- What it does: the grip on a pull starter's rope, for two or three gloved fingers; at least 70 mm wide.
- Rope: 3 mm, ending in a 7.6 mm knot that must be tied from outside and lie sunk in the grip. Pull up to 150 N.
- Parking place: a round socket, 15 mm across at its flat floor and widening at 1° a side. It is sunk in a sloping wall and about 4 mm deep at mid height. An 8.4 mm recess in its floor holds the rope's eyelet.
- The rope draws the handle home with about 3 N, from any angle, and the handle stops on that floor.
- The housing beside the socket reaches up to 10 mm out from the floor. Fingers must get in behind the grip.
- At rest nothing may stand more than 50 mm out from the floor.
- Fuel, oil, 80 °C; 50,000 a year.

A T-shape puts the pull between the fingers. It is about 80 mm wide and 13 mm thick, with a long and a short arm, and its edges roll round for the fingers. The arms' fronts stand some 20 mm from the socket's floor near the stem, which leaves about 10 mm behind them for fingertips.

The stem ends in a round collar, 14.7 mm across and 3.5 mm long. Its bevelled edge finds the socket when the rope draws it in at a slant.

Glass-filled PA6 takes the fuel and heat. The mould parts in the plane of the T, and one slide from the back cores everything else: the rope's 4 mm passage, an 8.4 mm pocket for the knot, and eight pockets that thin the thick arms, which would otherwise sink as they cool. The knot bears on the pocket's floor with 150 N / 33 mm² = 4.5 MPa.

A shallow groove outlines a finger pad on each arm.

The model, in CadQuery:

```python
"""Handle. x runs outward along the rope, and the socket's floor is at x = BOSS_END, not at 0."""

from math import copysign, cos, radians, sin, tan
import cadquery as cq

DRAFT = 1
FINE_DRAFT = 0.6
WALL = 2
PLAY = 0.3
BOSS_END = 3.5
SOCKET_R = 7.5
HANDLE_T = 13
COLLAR_T, COLLAR_LEAD, STEM_X = 3.5, 1.5, BOSS_END + 2  # a round collar ends the stem and leads it into the socket
LONG_FRONT = [((STEM_X, 4.2), (STEM_X, 2.9)), ((12, 4.3), (12, 3)), ((20.5, 4.6), (22, 3.2)), ((25, 6.8), (30, 3.8)), ((26, 12), (35.5, 7.5)),
              ((24.8, 19), (36.8, 15)), ((22.6, 28), (33, 26)), ((20, 38), (28, 36.5)), ((17.5, 47.5), (22.5, 44))]
LONG_BACK = [((24, 47.5), (24.2, 44.5)), ((30.7, 36.8), (30.3, 36.2)), ((35.2, 27.5), (34.7, 27.2)), ((38.7, 18.2), (38.2, 18)), ((41.1, 8), (40.6, 8.2))]
BACK_SCOOP = [LONG_BACK[-1], ((38.7, 0), (38.2, 0)), ((42.2, -8.3), (41.7, -8.5))]
SHORT_BACK = [BACK_SCOOP[-1], ((40.4, -18.7), (40, -18.5)), ((35.8, -27.3), (35.4, -27)), ((29.8, -32.7), (29.8, -32.2))]
SHORT_FRONT = [((24.3, -30.8), (28.2, -31.5)), ((26.2, -26.5), (33.6, -25.6)), ((27, -22), (37.3, -20)), ((27, -16), (38.5, -13)), ((26, -11), (36, -7.5)),
               ((23.8, -6.8), (30, -3.8)), ((20, -4.6), (22, -3.2)), ((12, -4.3), (12, -3)), ((STEM_X, -4.2), (STEM_X, -2.9))]
PAD_SEAMS = [[(22, 9.5), (26, 7.5), (30, 5.7), (33.5, 7.2), (35.6, 11), (35.5, 15.5), (32, 26), (27, 36.5), (24.5, 40.3), (22, 42.3), (16, 42.7)],
             [(22.5, -11), (26, -8.5), (30, -5.8), (34, -7.3), (36.8, -10.8), (37.4, -15), (36, -20), (33.3, -24.5), (30.3, -27.5), (28, -28), (22.5, -26.8)]]
SEAM_W, SEAM_DEPTH = 0.9, 0.7  # a groove runs round each finger pad
ROPE_BORE, KNOT_POCKET_D, KNOT_POCKET_X = 4, 8.4, 28
CORE_OUTS = ((9, 29.5), (17.5, 28.5), (25.5, 26.5), (33.5, 24.5), (41.5, 22), (-9.5, 30), (-17.5, 30.5), (-25.5, 30))  # y and floor of the pockets in the back
CORE_OUT_W, CORE_OUT_H, CORE_OUT_DRAFT, CORE_END = 5.4, 5.6, 3, 45


def lean(height, angle=DRAFT):
    return height * tan(radians(angle))


def handle_body(thickness=HANDLE_T):
    """Seven levels, which roll from the parting line to the two flat faces."""
    runs = [LONG_FRONT, [LONG_FRONT[-1], LONG_BACK[0]], LONG_BACK, BACK_SCOOP, SHORT_BACK, [SHORT_BACK[-1], SHORT_FRONT[0]], SHORT_FRONT, [SHORT_FRONT[-1], LONG_FRONT[0]]]
    roll, levels = radians(72), []
    for k in range(-3, 4):
        z, inward = thickness / 2 * sin(roll * k / 3) / sin(roll), (1 - cos(roll * k / 3)) / (1 - cos(roll))
        curves = [[cq.Vector(*mid, z) * (1 - inward) + cq.Vector(*flat, z) * inward for mid, flat in run] for run in runs]
        levels.append(cq.Wire.assembleEdges([cq.Edge.makeSpline(points, parameters=list(range(len(points)))) for points in curves]))
    return cq.Workplane(obj=cq.Solid.makeLoft(levels))


def handle_cores():
    """The rope's passage, the knot's pocket and the pockets that thin the arms, all open to the back."""
    passage_end = BOSS_END - 1
    cores = (
        cq.Workplane("XY")
        .polyline([
            (passage_end, 0),
            (passage_end, ROPE_BORE / 2 - lean(KNOT_POCKET_X - passage_end, FINE_DRAFT)),
            (KNOT_POCKET_X, ROPE_BORE / 2),
            (KNOT_POCKET_X, KNOT_POCKET_D / 2),
            (CORE_END, KNOT_POCKET_D / 2 + lean(CORE_END - KNOT_POCKET_X)),
            (CORE_END, 0),
        ])
        .close()
        .revolve(360, (0, 0, 0), (1, 0, 0))
    )
    outline = cq.Sketch().rect(CORE_OUT_W, CORE_OUT_H).vertices().fillet(WALL / 2)
    for y, floor in CORE_OUTS:
        pocket = (
            cq.Workplane("YZ", origin=(floor, y, 0))
            .placeSketch(outline)
            .extrude(CORE_END - floor, taper=-CORE_OUT_DRAFT)
        )
        cores = cores.union(pocket)
    return cores


def pad_seam(points):
    """A band along a finger pad's outline, as far as it lies outside a slightly smaller handle."""
    line = cq.Edge.makeSpline([cq.Vector(x, y, 0) for x, y in points])
    up = cq.Vector(0, 0, 1)
    sides = []
    for way in (-1, 1):
        side = [line.positionAt(k / 40) + line.tangentAt(k / 40).cross(up) * (way * SEAM_W / 2) for k in range(41)]
        sides.append([(p.x, p.y) for p in side])
    inner = handle_body(HANDLE_T - 2 * SEAM_DEPTH).translate((SEAM_DEPTH, -copysign(SEAM_DEPTH, points[0][1]), 0))
    return (
        cq.Workplane("XY")
        .spline(sides[0])
        .lineTo(*sides[1][-1])
        .spline(sides[1][-2::-1], includeCurrent=True)
        .close()
        .extrude(HANDLE_T, both=True)
        .cut(inner)
    )


def handle_solid():
    handle = handle_body()
    for points in PAD_SEAMS:
        handle = handle.cut(pad_seam(points))
    collar_r = SOCKET_R - PLAY / 2
    collar = (
        cq.Workplane("XY", origin=(BOSS_END, 0, 0))
        .polyline([(0, 0), (COLLAR_T, 0), (COLLAR_T - lean(collar_r), collar_r), (COLLAR_LEAD, collar_r),
                   (lean(collar_r, FINE_DRAFT), collar_r - COLLAR_LEAD)])
        .close()
        .revolve(360, (0, 0, 0), (1, 0, 0))
    )
    return handle.union(collar)


result = handle_solid().cut(handle_cores())
```
